Needed: the left side of a box, 233 mm square outside, that holds a small robot's electronics. Take x = 0 at the middle of the side, positive to the rear, and z = 0 at the lower edge.

- A USB plug with a grip 11 wide and 8 high passes through at x = 39.5, z = 32.2, to a socket just inside.
- The lid rests on the top edge at z = 75. A display under it reaches 3.5 mm into this wall's thickness: 36 mm wide about x = -86, its screw heads down to z = 71.1. A skirt outside covers everything above z = 54.
- M3 lid screws from outside at x = -55.5 and 54.5, z = 63, into tee nuts with 4 mm barrels 5.2 long.
- A 4 mm floor, underside at z = 4, reaches 1.8 mm past this wall's inner face, into the wall.
- The front wall has a 2 mm rebate for this wall's end; the rear wall, 6 mm thick, stops 4 mm short of this wall's outer face.
- Ten a year.

Everything here is an outline, a hole or a shallow step, so I rout it from 6 mm plywood, which also houses the tee nuts' 5.2 mm barrels.

The USB opening is 14 x 11 mm, which leaves 1.5 mm all round the grip. The plug has to go right through the wall to reach its socket, so a hole for the metal shell alone would not do.

The display would foul the top edge. I cut a relief there, 40 wide and 5 deep, which leaves 2 mm at each end of the board and 1.1 mm under the screw heads. It goes through the full thickness: the skirt hides it, and a thin outer skin of wood would be weak.

A groove 4.2 wide and 2 deep takes the floor. The rear end is rebated by 2 mm for the next wall, and the front end stops 4 mm short of the corner to enter its neighbour. Both joints set the corner square before the glue dries.

The model, in CadQuery:

```python
"""Left wall."""

import cadquery as cq

LID_TOP = 81
LID_Y = -18  # middle of the lid, from the robot's upright axis; minus is to the front
LID_S = 242
SKIRT_T = 4
PANEL_T = 6
PANEL_S = LID_S - 2 * SKIRT_T
BOX_S = 233
BOX_PLAY = (PANEL_S - BOX_S) / 2
BOX_X, BOX_Y = -BOX_PLAY, LID_Y + BOX_PLAY  # the lid screws draw the box against the left and rear skirts
LID_SCREWS, LID_SCREW_Z = (-55, 55), 63  # along each of these two
TEE_HOLE = 4
WALL_H = LID_TOP - PANEL_T
WALL_T = 6
GROOVE = 2  # depth of grooves and rebates
WOOD_PLAY = 0.2
FLOOR_T, FLOOR_Z = 4, 4
CUTTER_R = 1.5
USB_Y, USB_HOLE = 22, (14, 11)
LCD_AT = (-74.5, -103.5)
LCD_RELIEF = (40, 5)  # in the left wall's top edge
PCB_T = 1.6
STANDOFF_L = 8
BOARD_Z = FLOOR_Z + FLOOR_T + STANDOFF_L
BOARD_TOP = BOARD_Z + PCB_T
PIN = 2.54
STRIP_H = 8.5
MODULE_Z = BOARD_TOP + STRIP_H + PIN  # underside of the plugged modules
USB_SOCKET = (9.2, 7.7, 4)
USB_Z = MODULE_Z + PCB_T + USB_SOCKET[2] / 2
TEE_HOLES = {wall: [(x + off, LID_SCREW_Z) for x in LID_SCREWS] for wall, off in (("rear", -BOX_X), ("left", LID_Y - BOX_Y))}


def wall_blank():
    """Outer face on z = 0, lower edge on y = 0, x = 0 in the middle of the box's side."""
    wall = cq.Workplane(origin=(WALL_T - GROOVE - BOX_S / 2, 0, 0)).box(
        BOX_S - WALL_T + GROOVE, WALL_H, WALL_T, centered=False
    )
    # rebate for the next wall, groove for the floor
    rebate = cq.Workplane(origin=(BOX_S / 2 - WALL_T, 0, WALL_T - GROOVE)).box(
        WALL_T, WALL_H, GROOVE, centered=False
    )
    groove = cq.Workplane(origin=(0, FLOOR_Z, WALL_T - GROOVE)).box(
        BOX_S, FLOOR_T + WOOD_PLAY, GROOVE, centered=(True, False, False)
    )
    return wall.cut(rebate).cut(groove)


usb_hole = (
    cq.Workplane()
    .center(USB_Y - BOX_Y, USB_Z)
    .rect(*USB_HOLE)
    .extrude(WALL_T)
    .edges("|Z")
    .fillet(CUTTER_R)
)
lcd_relief = (
    cq.Workplane()
    .center(LCD_AT[1] - BOX_Y, WALL_H)
    .rect(LCD_RELIEF[0], 2 * LCD_RELIEF[1])
    .extrude(WALL_T)
    .edges("|Z")
    .fillet(CUTTER_R)
)
tee_holes = cq.Workplane().pushPoints(TEE_HOLES["left"]).circle(TEE_HOLE / 2).extrude(WALL_T)

result = wall_blank().cut(usb_hole).cut(lcd_relief).cut(tee_holes)
```
